The pinion on a small brushed motor drives the first wheel of a servo. Heights are in mm from the motor's front face.
- Motor shaft: 1.0 across, ends at 3.8. The pinion must stay on it without glue or a flat.
- The motor's nose ends at 1.0. A fixed hood surrounds the pinion: 3.0 across inside, ceiling at 4.05.
- Wheel: acetal, 58 teeth, module 0.2, shift −0.4, at 2.15 to 3.55, on an axis 6.8 away. It floats slightly along its axis, and the pinion slides into it endwise, unseen.
- Up to 23,300 rpm and 3.9 mN m at stall, reversing constantly.
- Greased, closed gearbox.
- One per servo, 100,000 a year.

Centres of 6.8 mm and a 58-tooth wheel leave 2 × 6.8 ÷ 0.2 − 58 = 10 teeth. With a shift of +0.4 the pinion is 2.52 mm across the tips and 1.66 mm at the roots, which leaves 0.34 mm of steel round the bore.

Teeth this small are metal injection moulded in 42CrMo4, and the bore is then reamed. The tooth force is only 3.9 N, against acetal, so the pinion is not hardened.

That also suits the press fit. The bore is 0.985 mm on a 1.0 mm shaft. A strain of 1.5% is beyond the steel's elastic range, so it has to yield, which soft steel can do. At the tooth roots the strain is still about 1.5% × (0.985 ÷ 1.66)² = 0.5%, against an elastic limit of some 0.2%, so the wall yields right through. The first lot is to be checked for cracks and for grip.

The pinion is 1.9 mm long, from 1.9 to 3.8, and reaches 0.25 mm past the wheel at both faces, so a floating wheel keeps nearly its full contact. The upper tooth ends are chamfered to find the wheel's gaps.

The part in CadQuery (millimetres):

```python
"""Motor pinion. It stands on z = 0, which is 1.9 above the motor's front face; its chamfered tooth ends are on top."""

import math
import cadquery as cq

LEAD_IN = 0.3
MODULE, COUNT, SHIFT = 0.2, 10, 0.4
TOPPING, THINNING = 0.1, 0.02  # topping, in modules, blunts the tips; thinning, in mm, gives the backlash
PRESSURE_ANGLE, ROOT_FILLET = 20, 0.3  # the fillet in modules
MOTOR_PINION_H = 1.9
MOTOR_SHAFT = 1
PINION_GRIP = 0.015

TIP_R = MODULE * (COUNT / 2 + 1 + SHIFT - TOPPING)
ROOT_R = MODULE * (COUNT / 2 - 1.25 + SHIFT)


def polar(radius, degrees):
    return radius * math.cos(math.radians(degrees)), radius * math.sin(math.radians(degrees))


def toothed(z_low, z_high):
    """Involute teeth with filleted roots and a tooth on +X."""
    pressure, pitch = math.radians(PRESSURE_ANGLE), MODULE * COUNT / 2
    base, beyond = pitch * math.cos(pressure), TIP_R + MODULE / 10
    thickness = MODULE * (math.pi / 2 + 2 * SHIFT * math.tan(pressure)) - THINNING
    start = max(base, ROOT_R + 0.4 * MODULE)

    def on_flank(radius, side):
        roll = math.acos(min(base / radius, 1))
        half_tooth = thickness / (2 * pitch) + math.tan(pressure) - pressure - math.tan(roll) + roll
        return polar(radius, side * (180 / COUNT - math.degrees(half_tooth)))

    right, left = [
        [on_flank(start + (beyond - start) * (k / 4) ** 1.5, side) for k in range(5)]
        for side in (-1, 1)
    ]
    gap = (
        cq.Workplane("XY", origin=(0, 0, z_low))
        .moveTo(*on_flank(ROOT_R, -1))
        .lineTo(*right[0])
        .threePointArc(right[1], right[2])
        .threePointArc(right[3], right[4])
        .lineTo(beyond + MODULE, 0)
        .lineTo(*left[4])
        .threePointArc(left[3], left[2])
        .threePointArc(left[1], left[0])
        .lineTo(*on_flank(ROOT_R, 1))
        .threePointArc((ROOT_R, 0), on_flank(ROOT_R, -1))
        .close()
        .extrude(z_high - z_low)
        .edges("|Z")
        .edges("<X")
        .fillet(ROOT_FILLET * MODULE)
    )
    gaps = (
        cq.Workplane("XY")
        .polarArray(0, 180 / COUNT, 360, COUNT)
        .eachpoint(lambda loc: gap.val().moved(loc))
    )
    return (
        cq.Workplane("XY", origin=(0, 0, z_low))
        .circle(TIP_R)
        .extrude(z_high - z_low)
        .cut(gaps)
    )


def bore(d, z_mouth, z_end, lead_in=LEAD_IN, flare=None):
    """The room of a round hole along Z, d across. Its mouth has a chamfer lead_in deep and as wide, or flare wide."""
    way = math.copysign(1, z_end - z_mouth)
    return (
        cq.Workplane("XZ")
        .polyline([
            (0, z_mouth),
            (d / 2 + (flare or lead_in), z_mouth),
            (d / 2, z_mouth + way * lead_in),
            (d / 2, z_end),
            (0, z_end),
        ])
        .close()
        .revolve(360, (0, 0), (0, 1))
    )


def pinion_teeth(z_low, z_high):
    """A pinion's teeth, their upper ends chamfered so that they slide into mesh."""
    crown = TIP_R - LEAD_IN
    chamfer = (
        cq.Workplane("XZ")
        .polyline([(crown, z_high), (crown + 1, z_high - 1), (crown + 1, z_high)])
        .close()
        .revolve(360, (0, 0), (0, 1))
    )
    return toothed(z_low, z_high).cut(chamfer)


def gear_bore(d, z_low, z_high):
    """The room of a gear's bore, with a slim lead-in at each end."""
    lower, upper = [bore(d, end, (z_low + z_high) / 2, flare=LEAD_IN / 2) for end in (z_low, z_high)]
    return lower.union(upper)


result = pinion_teeth(0, MOTOR_PINION_H).cut(
    gear_bore(MOTOR_SHAFT - PINION_GRIP, 0, MOTOR_PINION_H)
)
```
